- Guides a folding slide, 59.94 wide and 20 thick, and holds it down, while letting a wire's end pass through its own place.
- Datum: middle of the outer face's lower edge, on the bed; x toward the mandrel, y toward the slide, whose wall belongs at y = 40.
- Wire: 6.5 mm, lying up to 0.5 above the bed, sometimes with a raised end. It sweeps in through the outer face and out on the slide's side. Its tip stays on the +x side of a line from (21.6, 0) to (58, 50).
- Bed, 20 thick: M12 threads at x = -55 and 0, a 12 mm dowel at x = -27.5 and a second dowel at x = 27.5, all at y = 20.
- A wrapping slide, 20 high, can reach the 45° line from (74.8, 0) to (124.8, 50).
- Scale on the wire. 12 a year.

The way for the wire is a bridge 8 mm high, cut from below through the inner end. Its wall slants 36° along the tip's path, 7 mm clear of it, and passes through the second dowel. That dowel is therefore 6 mm thick and leaves the tip 4 mm; a 12 mm one would leave 1. A funnel in the outer face opens up to 13 mm above the bed and leads a raised end down.

No screw can stand in the wire's way, so two M12 screws carry the rail. A third counterbored hole at the inner end is blind and stays empty.

The bar is 150 x 50 x 35 mm, with a 10 mm lip 20.05 above the bed. Its upright edges are chamfered by 2 mm; a sharp inner corner would touch the wrapping slide at full reach.

O1, milled, hardened and ground, stands up to the scale. The bridge's roots are rounded R0.5 against cracks in hardening.

CAD program (OpenSCAD, mm):

```openscad
// Right rear rail.

$fn = 96;

HEADROOM = 8;  // where the blank's ends swing under a rail
CLEARANCE = 13.5;  // ISO 273 medium
COUNTERBORE = [20, 13];  // diameter, depth
DOWEL_L = 40;  // ISO 8734
DOWEL_SLIP = 0.04;  // in the upper piece, which so goes on and comes off by hand
ROOT_R = 0.5;  // in the grooves and counterbores of hardened pieces
SLIDE_T = 20;
LIP_PLAY = 0.05;  // under the lips
RAIL_W = 50;
RAIL_H = 35;
RAIL_CHAMFER = 2;
RAIL_HOLE_EDGE = 20;  // from the outer face and from the ends
REAR_RAIL_L = 150;
SIDE_LIP = 10;
RELIEF_R = 1;  // grinding relief under the lip
RAIL_DOWEL = 12;
BRIDGE_ANGLE = 36;  // its wall follows the path of the wire's tip and passes through the inner dowel
BRIDGE_DOWEL = 6;  // slim, to stay clear of that tip; it lies at the bottom of a hole like the others
BLIND_DEPTH = 21;
MOUTH_RISE = 5;  // a funnel in the rear face leads a raised end down
MOUTH_ENDS = [20, 57];  // from the middle of the rail
PLATE_T = 20;
FUNNEL_ANGLE = 60;
MOUTH_DEPTH = MOUTH_RISE / tan(FUNNEL_ANGLE / 2);
BRIDGE_DOWEL_SUNK = RAIL_H + PLATE_T - DOWEL_L;
eps = 0.01;

function rail_screws(length) =
    [for (k = [-1, 0, 1]) [k * (length / 2 - RAIL_HOLE_EDGE), RAIL_HOLE_EDGE]];

function rail_dowels(length) =
    [for (k = [-1, 1]) [k * (length / 2 - RAIL_HOLE_EDGE) / 2, RAIL_HOLE_EDGE]];

screws = rail_screws(REAR_RAIL_L);
REAR_SCREWS = [screws[0], screws[1]];
BLIND_AT = screws[2];
dowels = rail_dowels(REAR_RAIL_L);
REAR_DOWELS = [dowels[0]];
BRIDGE_AT = dowels[1];

// In a sole on z = 0, to the right of a wall on x = 0, with a rounded root.
module pocket(size, depth) {
    rotate([90, 0, 0])
        linear_extrude(size, center = true)
            polygon(concat(
                [[size, depth], [size, -eps], [0, -eps]],
                [for (a = [180:-7.5:90])
                    [ROOT_R + ROOT_R * cos(a), depth - ROOT_R + ROOT_R * sin(a)]]
            ));
}

// Down from z = 0.
module rounded_hole(radius, depth) {
    rotate_extrude()
        polygon(concat(
            [[0, eps], [0, -depth]],
            [for (a = [-90:7.5:0])
                [radius - ROOT_R + ROOT_R * cos(a), -depth + ROOT_R + ROOT_R * sin(a)]],
            [[radius, eps]]
        ));
}

module rounded_counterbore(radius, head_radius, depth, through) {
    rounded_hole(head_radius, depth);
    translate([0, 0, -through - eps])
        cylinder(r = radius, h = through + 2 * eps);
}

module chamfered_block(length, width, height) {
    c = RAIL_CHAMFER;
    linear_extrude(height)
        hull() {
            translate([-length / 2 + c, 0]) square([length - 2 * c, width]);
            translate([-length / 2, c]) square([length, width - 2 * c]);
        }
}

module rail(length, lip, screws, dowels) {
    wall = RAIL_W - lip;
    way = SLIDE_T + LIP_PLAY;
    difference() {
        union() {
            chamfered_block(length, wall, way + eps);
            translate([0, 0, way])
                chamfered_block(length, RAIL_W, RAIL_H - way);
        }
        translate([0, wall, way])
            rotate([0, 90, 0])
                cylinder(r = RELIEF_R, h = length + 2 * eps, center = true);
        for (p = screws)
            translate([p[0], p[1], RAIL_H])
                rounded_counterbore(CLEARANCE / 2, COUNTERBORE[0] / 2, COUNTERBORE[1], RAIL_H);
        for (p = dowels)
            translate([p[0], p[1], -eps])
                cylinder(d = RAIL_DOWEL + DOWEL_SLIP, h = RAIL_H + 2 * eps);
    }
}

// A vee with round ends along the rear edge of the bridge's roof.
module bridge_mouth() {
    hull()
        for (x = MOUTH_ENDS)
            translate([x, -eps, HEADROOM])
                rotate([-90, 0, 0])
                    cylinder(
                        r1 = MOUTH_RISE + eps * tan(FUNNEL_ANGLE / 2),
                        r2 = 0,
                        h = MOUTH_DEPTH + eps
                    );
}

difference() {
    rail(REAR_RAIL_L, SIDE_LIP, REAR_SCREWS, REAR_DOWELS);
    translate([BLIND_AT[0], BLIND_AT[1], RAIL_H])
        for (hole = [COUNTERBORE, [CLEARANCE, BLIND_DEPTH]])
            rounded_hole(hole[0] / 2, hole[1]);
    translate([BRIDGE_AT[0], BRIDGE_AT[1], RAIL_H])
        rounded_counterbore((BRIDGE_DOWEL + DOWEL_SLIP) / 2, RAIL_DOWEL / 2, BRIDGE_DOWEL_SUNK, RAIL_H);
    translate([BRIDGE_AT[0], BRIDGE_AT[1], 0])
        rotate([0, 0, -BRIDGE_ANGLE])
            pocket(REAR_RAIL_L, HEADROOM);
    bridge_mouth();
}
```
